Shoulder and elbow of a hand-moved control arm turn on parallel axes 89 mm apart, joined by this link (150 a year, dry cabin), which sees 10.6 N·m at the shoulder and 6.2 at the elbow. Taking x from shoulder to elbow and z = 0 at its joint faces, 39 mm barrels end at z = -0.3; each spindle has a 21.6 mm flange up to z = 3.2, with a 2.5 mm dowel at 90 degrees and four M2.5 x 6 screws on the diagonals, at 8.3 mm radius, and a 27.8 mm friction ring pressing at z = 1.2. Stop pins, 3 mm thick at 16.7 mm radius, reach z = 1.7 and sweep 180 degrees centred on 180 at the shoulder, and 160 centred on 295 at the elbow; a cover closes the back at z = 6.8, with a 34 mm pocket, 1 mm deep, over each hub's screw heads, and M2 screws at x = 19 and 70, y = ±10.5; under it wire leads run from both axes, each through a grommet for a 6 mm hole in a 0.8 mm web, to an 18 x 11 mm board between them.

The link must be stiff between the joints and hollow for the wiring. I mill it from 6061-T6 bar, the hollow back first, and then cut both hubs in one set-up so that the axes come out parallel.

Each hub is a 39 mm disc, 6.8 mm thick. Between the barrels the 30 mm wide beam grows 8 mm forward, which gives a section 14.8 mm deep. It stays 0.6 mm clear of the barrels, and a 1 mm radius at its foot eases the step in thickness.

A bay of 44 x 26 mm takes the board, its plugs and some slack lead. It leaves 2 mm side walls and a 1.8 mm floor, and about 1.4 mm where the beam's long edges are rounded. A 3.4 mm channel brings the leads from the hubs.

The friction rings run in 28.3 mm recesses, with the stop grooves outside them. Arc pockets in the outer ends save mass and leave 1.5 mm over the grooves. The hard-anodised surface takes the rubbing.

The model, in CadQuery:

```python
"""Upper link."""

import math
import cadquery as cq

LINK_LENGTH = 89
SHOULDER_RANGE = 180
ELBOW_LEAST, ELBOW_RANGE = 35, 160
BARREL = 39
RING = 3.5
HOUSING = 12.5
RUNNING_GAP = 0.3
LEAD = 0.3  # lead-in of seats and pilots
HUB_FACE = 2 * RING + HOUSING + RUNNING_GAP
BEARING_WIDTH = 7
WEB = 1.2
SPIGOT_PLAY = 0.04  # of every turned pilot
SEAT_START = 1.8
SEAT_END = SEAT_START + 2 * BEARING_WIDTH + WEB
BOLT_RADIUS = 16.7  # stop pin
BOLT_ANGLES = (45, 135, 225, 315)
PIN = 3
GROOVE_WIDTH, GROOVE_DEPTH = 3.4, 2.1
FLANGE, FLANGE_HEIGHT = 21.6, 6  # the spindle's head, which the hub is screwed to
SPINDLE_END = SEAT_END + FLANGE_HEIGHT
FLANGE_RADIUS = 8.3
DOWEL_ANGLE = 90
DOWEL_HOLE = 2.6
WASHER = 1.5
RUB_BORE, RUB_DEPTH = 28.3, WASHER - RUNNING_GAP  # the washer rubs at the bottom of a recess, behind a narrow stepped gap that keeps dust out
FLANGE_BORE, FLANGE_SEAT = FLANGE + SPIGOT_PLAY, SPINDLE_END - HUB_FACE
SCREW_SEAT, SCREW_COUNTERBORE = 5, 4.8  # the screws have 2 mm of thread while the springs behind the friction ring are free, and draw the hub down
GROMMET_WEB, GROMMET_ROOM = 0.8, 9
M2 = 2
M25_CLEAR = 2.9
BEAM_WIDTH, BEAM_FRONT, BEAM_ROUND, BEAM_BLEND, BARREL_CLEAR = 30, 8, 3, 3.2, 0.6
BEAM_ROOT = 1  # radius at the beam's foot, in the gap round each barrel
LINK_BACK = 6.8
CHANNEL = 3.4
END_POCKET_RADIUS, END_POCKET_WIDTH, END_POCKET_SPAN, END_POCKET_FLOOR = 15, 5, 180, 3.6  # lightening
BAY_LENGTH, BAY_WIDTH, BAY_FLOOR, BAY_CORNER = 44, 26, -6.2, 3.2
COVER_SCREWS = [(x, y) for x in (19, LINK_LENGTH - 19) for y in (-10.5, 10.5)]
COVER_THREAD = 6
BOARD_HOLE = 6


def polar(radius, angle):
    return radius * math.cos(math.radians(angle)), radius * math.sin(math.radians(angle))


def ring_of(radius, angles):
    return [polar(radius, a) for a in angles]


def turned(points):
    """A turned piece, from the (radius, z) corners of its half section."""
    return cq.Workplane("XZ").polyline(points).close().revolve(360, (0, 0, 0), (0, 1, 0))


def arc_slot(radius, width, middle, span):
    start, end = middle - span / 2, middle + span / 2
    inner, outer = radius - width / 2, radius + width / 2
    (sx, sy), (ex, ey) = polar(radius, start), polar(radius, end)
    (sdx, sdy), (edx, edy) = polar(width / 2, start - 90), polar(width / 2, end + 90)
    return (
        cq.Workplane("XY")
        .moveTo(*polar(inner, start))
        .threePointArc(polar(inner, middle), polar(inner, end))
        .threePointArc((ex + edx, ey + edy), polar(outer, end))
        .threePointArc(polar(outer, middle), polar(outer, start))
        .threePointArc((sx + sdx, sy + sdy), polar(inner, start))
        .close()
    )


def stop_groove(middle, travel):
    """The pin meets the groove's ends after exactly this travel."""
    return arc_slot(BOLT_RADIUS, GROOVE_WIDTH, middle, travel - math.degrees((GROOVE_WIDTH - PIN) / BOLT_RADIUS))


FLANGE_SCREWS, DOWEL_PLACE = ring_of(FLANGE_RADIUS, BOLT_ANGLES), polar(FLANGE_RADIUS, DOWEL_ANGLE)
WEB_TOP = FLANGE_SEAT + GROMMET_WEB
HUB_SEAT = [
    (BOARD_HOLE / 2, FLANGE_SEAT),
    (FLANGE_BORE / 2, FLANGE_SEAT),
    (FLANGE_BORE / 2, RUB_DEPTH + LEAD),
    (FLANGE_BORE / 2 + LEAD, RUB_DEPTH),
    (RUB_BORE / 2, RUB_DEPTH),
    (RUB_BORE / 2, LEAD),
    (RUB_BORE / 2 + LEAD, 0),
]
HUB_WEB = [(GROMMET_ROOM / 2, WEB_TOP), (BOARD_HOLE / 2, WEB_TOP)]

LINK_ENDS, LINK_TIPS = [(0, 0), (LINK_LENGTH, 0)], (180, 0)
LINK_GROOVES = [(180, SHOULDER_RANGE), (180 + ELBOW_LEAST + ELBOW_RANGE / 2, ELBOW_RANGE)]


def link_plate():
    radius, side = BARREL / 2, BEAM_WIDTH / 2
    x = math.sqrt(radius**2 - side**2)  # where the beam's sides meet the barrels
    return (
        cq.Workplane("XY")
        .moveTo(x, -side)
        .lineTo(LINK_LENGTH - x, -side)
        .threePointArc((LINK_LENGTH + radius, 0), (LINK_LENGTH - x, side))
        .lineTo(x, side)
        .threePointArc((-radius, 0), (x, -side))
        .close()
        .extrude(LINK_BACK)
        .edges("|Z")
        .fillet(BEAM_BLEND)
    )


room = (
    cq.Workplane("XY", origin=(0, 0, -BEAM_FRONT))
    .circle(BARREL / 2 + BARREL_CLEAR)
    .extrude(BEAM_FRONT)
    .edges(">Z")
    .fillet(BEAM_ROOT)
)
link = (
    cq.Workplane("XY", origin=(0, 0, -BEAM_FRONT))
    .box(LINK_LENGTH, BEAM_WIDTH, BEAM_FRONT, centered=(False, True, False))
    .edges("|X and <Z")
    .fillet(BEAM_ROUND)
)
for x, y in LINK_ENDS:
    link = link.cut(room.translate((x, y, 0)))
link = link.union(link_plate())

hub = turned([(0, 0), (0, LINK_BACK), (GROMMET_ROOM / 2, LINK_BACK), *HUB_WEB, *HUB_SEAT])
screw_holes = cq.Workplane("XY").pushPoints(FLANGE_SCREWS).circle(M25_CLEAR / 2).extrude(LINK_BACK)
counterbores = (
    cq.Workplane("XY", origin=(0, 0, SCREW_SEAT))
    .pushPoints(FLANGE_SCREWS)
    .circle(SCREW_COUNTERBORE / 2)
    .extrude(LINK_BACK)
)
dowel_hole = cq.Workplane("XY").pushPoints([DOWEL_PLACE]).circle(DOWEL_HOLE / 2).extrude(LINK_BACK)
dowel_lead = cq.Workplane(
    obj=cq.Solid.makeCone(DOWEL_HOLE / 2 + LEAD, DOWEL_HOLE / 2, LEAD, cq.Vector(*DOWEL_PLACE, FLANGE_SEAT))
)
for (x, y), groove, outward in zip(LINK_ENDS, LINK_GROOVES, LINK_TIPS):
    for tool in (hub, screw_holes, counterbores, dowel_hole, dowel_lead):
        link = link.cut(tool.translate((x, y, 0)))
    link = link.cut(stop_groove(*groove).extrude(GROOVE_DEPTH).translate((x, y, 0)))
    end_pocket = arc_slot(END_POCKET_RADIUS, END_POCKET_WIDTH, outward, END_POCKET_SPAN)
    link = link.cut(end_pocket.extrude(LINK_BACK - END_POCKET_FLOOR).translate((x, y, END_POCKET_FLOOR)))

channel = cq.Workplane("XY", origin=(0, 0, WEB_TOP)).box(
    LINK_LENGTH, CHANNEL, LINK_BACK, centered=(False, True, False)
)
bay = (
    cq.Workplane("XY", origin=(LINK_LENGTH / 2, 0, BAY_FLOOR))
    .rect(BAY_LENGTH, BAY_WIDTH)
    .extrude(LINK_BACK - BAY_FLOOR)
    .edges("|Z")
    .fillet(BAY_CORNER)
)
link = link.cut(channel).cut(bay)

# a blind hole downward, with the drill's point
drilled = turned([(0, 0), (M2 / 2, 0), (M2 / 2, -COVER_THREAD), (0, -COVER_THREAD - 0.18 * M2)])
for x, y in COVER_SCREWS:
    link = link.cut(drilled.translate((x, y, LINK_BACK)))

result = link
```
